This strap presses a bag's hem onto a 500 mm drum and carries the pull of a latch. Distances run along the strap from the rivet hole under the latch's pivot.

- The latch base has 4.2 mm holes at 0 and 36 mm toward the free end. Its plate ends at 44 mm.
- The other way, a toothed rack has a 4.2 mm hole at 1,456.5 mm and a 2.6 mm hole at 1,489.5 mm.
- Both fittings sit on the outside. Their holes have 120 degree countersinks, 0.45 mm deep, on the strap's side.
- The free end must slip under the rack end and lap it on sizes from 498 to 507 mm over the bag.
- Pull peaks at 310 N.
- Nothing may stand out on the bag's side, and the long edges must not cut hands.
- It is packed within 250 mm across and used in a dusty workshop.
- 50,000 a year.

At 507 mm the strap's middle line is π × 507.4 = 1,594 mm round, so I make it 1,595 mm long. That puts the free end 100 mm past the pivot hole and the other end 5.5 mm past the last hole.

Galvanised DX51D strip, 16 × 0.4 mm with rolled round edges, needs no finishing. A strip former punches, curves and crops it in one pass. Beside a 4.2 mm hole, 310 N gives 310 / (11.8 × 0.4) = 66 MPa, so soft steel is enough. It also lets the rivets dimple the strap into the countersinks.

Just beyond the base's front rivet, a 0.5 mm step sets the lap below the end that rides over it. Next to the step, 13 mm bent to a 35 mm radius turns the tip toward the bag.

The strap leaves the former as a hoop and is wound into three turns for packing. The tightest, of 50 mm radius, take some set, which the drum pulls out.

CAD program (FreeCAD, mm):

```python
"""Band."""

from math import degrees, radians, tan

import FreeCAD as App
import Part
from FreeCAD import Vector

DRUM_D = 500
SHEET = 2
BASE_RIVET = 36
BAND_W, BAND_T = 16, 0.4
BASE_STATION = 100
HOOP_R = (DRUM_D + BAND_T) / 2
LAP = [(45, HOOP_R, 0), (13, 35, 0)]  # length, mean radius, lean; bowed, so that its tip hugs the bag and slips under the rack
JOGGLE = [(1, 2, 180), (1, 2, 0)]  # a step beside the base's rivet sets the lap 0.5 lower than the end that rides over it
FREE_END = [*LAP, *JOGGLE, (45, HOOP_R, 0)]
PACKING_COIL = [  # the hoop is wound into these three turns only for packing; the drum takes out the set that the tighter bends leave
    (64, 60, -2), (98, 90, 2), (108, 124, 2), (83, 59, 4), (83, 91, -10), (58, 163, 0),
    (38, 50, 9), (51, 108, -2), (61, 65, 1), (75, 79, 1), (84, 68, 2), (208, 72, 11),
    (56, 61, 11), (107, 79, 7), (47, 50, 2), (104, 104, -9), (98, 50, -4), (20, 51, 0),
]
BAND_CURVES = [*FREE_END, *PACKING_COIL, (47, HOOP_R, 0)]
BAND_L = sum(length for length, _, _ in BAND_CURVES)
RACK_OVERHANG, RACK_SMALL, RACK_LARGE = 4, 9.5, 42.5
RACK_STATION = BAND_L + RACK_OVERHANG
LARGE_HOLE = 4.2
SMALL_HOLE = 2.6
DIMPLE_H, DIMPLE_ANGLE = 0.45, 120  # the flared tails draw the band into countersinks and lie flush on the bag's side
DIMPLE_FLARE = DIMPLE_H * tan(radians(DIMPLE_ANGLE / 2))
LARGE_STATIONS = [BASE_STATION - BASE_RIVET, RACK_STATION - RACK_LARGE, BASE_STATION]  # from the free end; the last is the hole under the latch's pivot
SMALL_STATION = RACK_STATION - RACK_SMALL
BAND_HOLES = [*[(station, LARGE_HOLE) for station in LARGE_STATIONS], (SMALL_STATION, SMALL_HOLE)]

X, Y, Z = Vector(1, 0, 0), Vector(0, 1, 0), Vector(0, 0, 1)


def bend(angle, radius):
    """From the start of a bend in wire or strip to its end: x along it, y toward the bend's centre."""
    return App.Placement(Vector(0, 0, 0), App.Rotation(Z, angle), Y * radius)


def tilt(lean):
    return App.Placement(Vector(0, 0, 0), App.Rotation(X, lean))


def on_band(station):
    """The band's middle at that distance from its free end: x along it, y toward the bag, z across."""
    at = App.Placement()
    for length, radius, lean in BAND_CURVES:
        run = min(station, length)
        at, station = at * tilt(lean) * bend(degrees(run / radius), radius) * tilt(-lean), station - run
    return at


def band_section():
    """The band's round-edged section, across x."""
    y, z = BAND_T / 2, (BAND_W - BAND_T) / 2
    return Part.Face(Part.Wire([
        Part.LineSegment(Vector(0, y, -z), Vector(0, y, z)).toShape(),
        Part.Arc(Vector(0, y, z), Vector(0, 0, BAND_W / 2), Vector(0, -y, z)).toShape(),
        Part.LineSegment(Vector(0, -y, z), Vector(0, -y, -z)).toShape(),
        Part.Arc(Vector(0, -y, -z), Vector(0, 0, -BAND_W / 2), Vector(0, y, -z)).toShape(),
    ]))


def dimple(hole, y):
    """The cone round a rivet hole, sunk into a face at that y."""
    cone = Part.makeCone(hole / 2 + 1.5 * DIMPLE_FLARE, hole / 2 - DIMPLE_FLARE / 2, 2 * DIMPLE_H)
    at = App.Placement(Vector(0, y + DIMPLE_H / 2, 0), App.Rotation(X, 90) * App.Rotation(Z, 90))
    return cone.transformed(at.toMatrix())


def rivet_hole(hole):
    return Part.makeCylinder(hole / 2, 3 * SHEET, Vector(0, SHEET, 0), Vector(0, -1, 0))


dimpled = True

curves = []
station = 0
for length, radius, lean in BAND_CURVES:
    leaned = App.Rotation(X, lean)
    curve = band_section().revolve(leaned.multVec(Y * radius), leaned.multVec(Z), degrees(length / radius))
    curves.append(curve.transformed(on_band(station).toMatrix()))
    station += length
band = curves[0].multiFuse(curves[1:])

for station, hole in BAND_HOLES:
    at = on_band(station).toMatrix()
    if dimpled:
        band = band.fuse(dimple(hole, -BAND_T / 2).transformed(at))
        band = band.cut(dimple(hole, BAND_T / 2).transformed(at))
    band = band.cut(rivet_hole(hole).transformed(at))

result = band
Part.show(result)
```
